On a lifting robot column, the moving end of an energy chain must travel with the arm's mount plate. x runs sideways from the column's axis, z up from the plate's top.
- The mount plate is 22 mm thick and has a flat rear edge with two M6 threads at x = ±22, z = −11.
- The chain's end link, 56 mm wide, is centred at x = −112 with its lower edge at z = −185. Its two M5 screws are 42 mm apart, 10 mm above that edge.
- A conduit clip needs an M4 screw at x = −104, z = 12. The 34 mm conduit rises there, leaning 30°, and must be kept from rubbing on the arm's foot, which ends 1 mm in front of the rear edge's plane.
- The arm's plug, 28 mm across, stands out of the foot's rear at x = 0, z = 26. Its cable end turns off sideways to x = −36, 4.5 mm behind the rear edge's plane.
- The arm's shoulder turns above the rear edge, with its underside at z = 140. Fingers need 25 mm there too.
- With the lift down, the lower part enters a slot from x = −166 to −58. Leave 25 mm each side for fingers.
- Chain and cables pull with up to 50 N. 400 a year.

All three fixings face the same plane, so this is one flat plate of 4 mm S235, laser cut, with no bends. A leg hangs down to the chain, a heel lies on the mount plate's edge, and a curved sail rises behind the foot and keeps the conduit off it.

The leg is 56 mm wide, as wide as the end link, which leaves 26 mm on each side in the slot. The M5 and M4 holes are tapped in the plate, so no loose nuts sit behind it where a fitter cannot reach.

The heel is only 22 mm high, to match the mount plate. At the nearer M6 hole, 50 N at 90 mm gives 4,500 N·mm on about 314 mm³, or 14 MPa. The edges are broken by 0.3 mm and powder coated, since conduit and hands both touch them.

The sail's top corner is rounded to a 10 mm radius. Left sharp, it would run out in a 60° point at z = 120, only 20 mm under the turning shoulder, where a finger needs 25. The radius lowers the top to z = 112 and leaves 28 mm.

The part in build123d (millimetres):

```python
"""Chain bracket. It rides on the mount plate with the chain's moving end, anchors the conduit, and fends it off the foot.
It is drawn lying flat: heights run along y, with the mount plate's top at y = 880, and the face at z = 0 is the rear one, which takes chain and conduit."""

from dataclasses import dataclass
from build123d import *

ARM_Z = 880  # the arm's mounting face, lift drawn in
PITCH = {2.5: 0.45, 3: 0.5, 4: 0.7, 5: 0.8, 6: 1, 8: 1.25, 10: 1.5, 12: 1.75, 16: 2}
CLEAR = {2.5: 2.9, 3: 3.4, 4: 4.5, 5: 5.5, 6: 6.6, 8: 9, 10: 11, 12: 13.5, 16: 18}
EDGE_BREAK = 0.3
MOUNT_PLATE = 22
BRACKET = 4
BRACKET_SCREWS = 44
BRACKET_HEEL = 35
BRACKET_ARC = ((-140, 810), (-108, 922), (-28, 1000))
BRACKET_TIP = 10  # radius of the sail's top corner; it keeps a finger's gap under the shoulder
CONDUIT_HOLDER = (-104, 892)
CHAIN_R = 100
CHAIN_X = -12
CHAIN_ENDS_Z = (630, 695)
CHAIN_END = (56, 20, 3)
CHAIN_END_SCREWS = 42


def chamfered(corners):
    """Corners (u, v) or (u, v, chamfer) as plain points."""
    points = []
    for k, corner in enumerate(corners):
        here = Vector(corner[:2])
        others = (corners[k - 1], corners[(k + 1) % len(corners)]) if len(corner) > 2 else ()
        points += [here + (Vector(o[:2]) - here).normalized() * corner[2] for o in others] or [here]
    return [(round(p.X, 4), round(p.Y, 4)) for p in points]


def outline(corners, plane=Plane.XY):
    return plane * Face(Wire.make_polygon(chamfered(corners)))


@dataclass
class Drilling:
    """A drilled hole; tap is the depth of its thread, sink the diameter of its countersink."""
    at: Vector
    way: Vector
    d: float
    depth: float
    tap: float = 0
    sink: float = 0
    pitch: float = 0
    reamed: bool = False

    @property
    def drill(self):
        return round((self.d - (self.pitch or PITCH[self.d])) * 20 + 0.01) / 20 if self.tap else self.d - 0.2 * self.reamed


UP, DOWN, RIGHT, LEFT, BACK, FRONT = (Vector(v) for v in ((0, 0, 1), (0, 0, -1), (1, 0, 0), (-1, 0, 0), (0, 1, 0), (0, -1, 0)))


def tapped(points, way, d, thread):
    return [Drilling(Vector(p), way, d, thread + 3 * PITCH[d], thread) for p in points]


def drill(holes):
    """Cuts drilled holes with their points; threads stand at the major diameter."""
    cutters = []
    for h in holes:
        r, core, full = h.d / 2, h.drill / 2, h.tap or h.depth - 0.1
        mouth = [(h.sink / 2, 0), (r, h.sink / 2 - r)] if h.sink else [(r, 0)]
        step = [(r, full), (core, full)] if core < r else []
        at = Plane(h.at, z_dir=h.way).location
        section = outline([(0, 0), *mouth, *step, (core, h.depth), (0, h.depth + 0.6 * core)], Plane.XZ)
        cutters.append(at * Solid.revolve(section, 360, Axis.Z))
    add(cutters, mode=Mode.SUBTRACT)


def plate(face, thickness, holes=(), deburred=False):
    with BuildPart() as flat:
        extrude(face, thickness, dir=UP)
        if deburred:
            chamfer([e for e in flat.edges().filter_by(Plane.XY) if not e.is_closed], EDGE_BREAK)
        if holes:
            drill(holes)
    return flat.part


CHAIN_ENDS = [Vector(CHAIN_X + side * CHAIN_R, z) for side, z in zip((1, -1), CHAIN_ENDS_Z)]
BRACKET_SCREW_POINTS = [Vector(side * BRACKET_SCREWS / 2, ARM_Z - MOUNT_PLATE / 2) for side in (-1, 1)]


def chain_end_holes(number):
    return tapped([CHAIN_ENDS[number] + (side * CHAIN_END_SCREWS / 2, CHAIN_END[1] / 2) for side in (-1, 1)], UP, 5, BRACKET + 2)


def chain_bracket_holes():
    return [*chain_end_holes(1), *tapped([CONDUIT_HOLDER], UP, 4, BRACKET + 2)]


(x, low, _), under, top = CHAIN_ENDS[1], ARM_Z - MOUNT_PLATE, BRACKET_ARC[2]
left, right = x - CHAIN_END[0] / 2, x + CHAIN_END[0] / 2
with BuildSketch() as side:
    with BuildLine():
        ThreePointArc(*BRACKET_ARC)
        FilletPolyline(top, (top[0], ARM_Z), (BRACKET_HEEL, ARM_Z), (BRACKET_HEEL, under), (right, under), (right, low), (left, low), BRACKET_ARC[0], radius=3)
    make_face()
    fillet(side.vertices().sort_by(Axis.Y)[-1:], BRACKET_TIP)
    with Locations(BRACKET_SCREW_POINTS):
        Circle(CLEAR[6] / 2, mode=Mode.SUBTRACT)

result = plate(side.sketch, BRACKET, chain_bracket_holes(), deburred=True)
```
